A hot serving pan is lifted by two of these, one on each short wall, with up to 100 N at the middle of each grip. Taking the line of its two 6 mm rivets as height datum, the rivets are 120 mm apart in a 0.76 mm steel wall that leans out 5° and is bowed to a 1,000 mm radius; 21 mm up the wall flares out, to a rim 31 mm up that overhangs the top of the upright wall by 13.5 mm. The handle may reach 65 mm out from there and no lower than 17 mm below the rivets; it sees ovens at 200 °C and dishwashers, and 60,000 are needed a year.

The shape changes from flat pads to round arms to a wide grip, so it is investment cast in stainless 304, then drilled and polished.

Each pad is 20 mm wide and 4 mm thick, and lies flat on the leaning wall. It reaches 17 mm above the rivet, to the stiff root of the flare. Lifting presses the pad's top against the wall, and there the thin sheet resists best.

The arms pass under the flare, about 5 mm thick, and widen into a grip 14 × 4 mm at its middle. At the arm's root, 50 N × 32 mm / 17 mm³ gives 94 MPa in bending. That is under half of yield when cold, but about 70% of the 130 to 145 MPa that is left at 200 °C. Twist from the grip adds to that, so the proof load is to be tested at 200 °C.

The grip ends 39 mm out. That keeps the lever short but leaves a slot of only about 13 mm to the rim: fingers hook under the grip.

The model, in FreeCAD:

```python
"""Pan handle."""

import FreeCAD as App
import Part
from FreeCAD import Vector
from math import asin, degrees, radians, sin, tan

pan_bow = 1000
wall_draft = 5
rivet_y, rivet_drop = 60, 21
rivet_d, rivet_play = 6, 0.2
pad_d, pad_t, pad_r, pad_rise = 20, 4, 1.9, 7  # the pad reaches up to the stiff root of the flare
arm_line, arm_bends = [(-3, -10), (0, 15.5), (26.5, 35), (45, 40)], [7, 20]
arm_rows = [  # sections from the pad to the grip's middle: (way along arm_line, y) of outer and inner edge, thickness
    ((21, 64), (21, 55), 3), ((26, 62), (26, 54), 4), ((32, 59), (32, 52.5), 4.8),
    ((42.5, 55), (42, 49.5), 5), ((54, 51), (51.5, 45.5), 5), ((63, 45.5), (56.5, 39), 4.4),
    ((68.5, 34), (58, 29), 4), ((71, 18), (57.5, 16), 4), ((71.5, 0), (57.5, 0), 4)]
rivet_hole = rivet_d + rivet_play
wall_r = pan_bow - rivet_drop * tan(radians(wall_draft))
rivet_seats = [App.Placement(Vector(-pan_bow, 0, 0), App.Rotation(Vector(0, 0, 1), degrees(asin(y / wall_r))))
               * App.Placement(Vector(wall_r, 0, 0), App.Rotation(Vector(0, 1, 0), 90 + wall_draft))
               for y in (-rivet_y, rivet_y)]


def arm_path():
    points = [Vector(x, 0, z) for x, z in arm_line]
    edges = []
    here = points[0]
    for before, corner, after, radius in zip(points, points[1:], points[2:], arm_bends):
        back = (before - corner).normalize()
        ahead = (after - corner).normalize()
        half = back.getAngle(ahead) / 2
        setback = radius / tan(half)
        start, end = corner + back * setback, corner + ahead * setback
        middle = corner + (back + ahead).normalize() * (radius / sin(half) - radius)
        edges.append(Part.LineSegment(here, start).toShape())
        edges.append(Part.Arc(start, middle, end).toShape())
        here = end
    edges.append(Part.LineSegment(here, points[-1]).toShape())
    return edges


def path_at(path, way):
    """Point and tangent at a length along the path."""
    for edge in path:
        if way <= edge.Length:
            break
        way -= edge.Length
    parameter = edge.getParameterByLength(way)
    return edge.valueAt(parameter), edge.tangentAt(parameter)


def slot_outline(width, thickness):
    reach = (width - thickness) / 2
    r = thickness / 2
    return Part.Wire([
        Part.LineSegment(Vector(-reach, -r, 0), Vector(reach, -r, 0)).toShape(),
        Part.Arc(Vector(reach, -r, 0), Vector(reach + r, 0, 0), Vector(reach, r, 0)).toShape(),
        Part.LineSegment(Vector(reach, r, 0), Vector(-reach, r, 0)).toShape(),
        Part.Arc(Vector(-reach, r, 0), Vector(-reach - r, 0, 0), Vector(-reach, -r, 0)).toShape(),
    ])


def handle_casting():
    """Two round arms rise from the pads, pass under the flare and widen into a flat grip."""
    path = arm_path()
    sections = []
    for side, rows in ((-1, arm_rows), (1, arm_rows[-2::-1])):
        for *edges, t in rows:
            outer, inner = (path_at(path, way)[0] + Vector(0, side * y, 0) for way, y in edges)
            top = path_at(path, sum(way for way, _ in edges) / 2)[1].cross(Vector(0, 1, 0))
            across = outer - inner
            section = slot_outline(across.Length, t)
            section.Placement = App.Placement(
                (outer + inner) * 0.5, App.Rotation(across, top, across.cross(top), "XZY"))
            sections.append(section)
    casting = Part.makeLoft(sections, True, False, False, 8)
    for seat in rivet_seats:
        pad = Part.Face(slot_outline(pad_rise + pad_d, pad_d)).extrude(Vector(0, 0, pad_t))
        pad = pad.makeFillet(pad_r, [edge for edge in pad.Edges if isinstance(edge.Curve, Part.Circle)])
        pad.Placement = seat * App.Placement(Vector(-pad_rise / 2, 0, 0), App.Rotation())
        casting = casting.fuse(pad)
    return casting


handle = handle_casting()
for seat in rivet_seats:
    hole = Part.makeCylinder(rivet_hole / 2, 4 * pad_t)
    hole.Placement = seat * App.Placement(Vector(0, 0, -2 * pad_t), App.Rotation())
    handle = handle.cut(hole)

result = handle
Part.show(result)
```
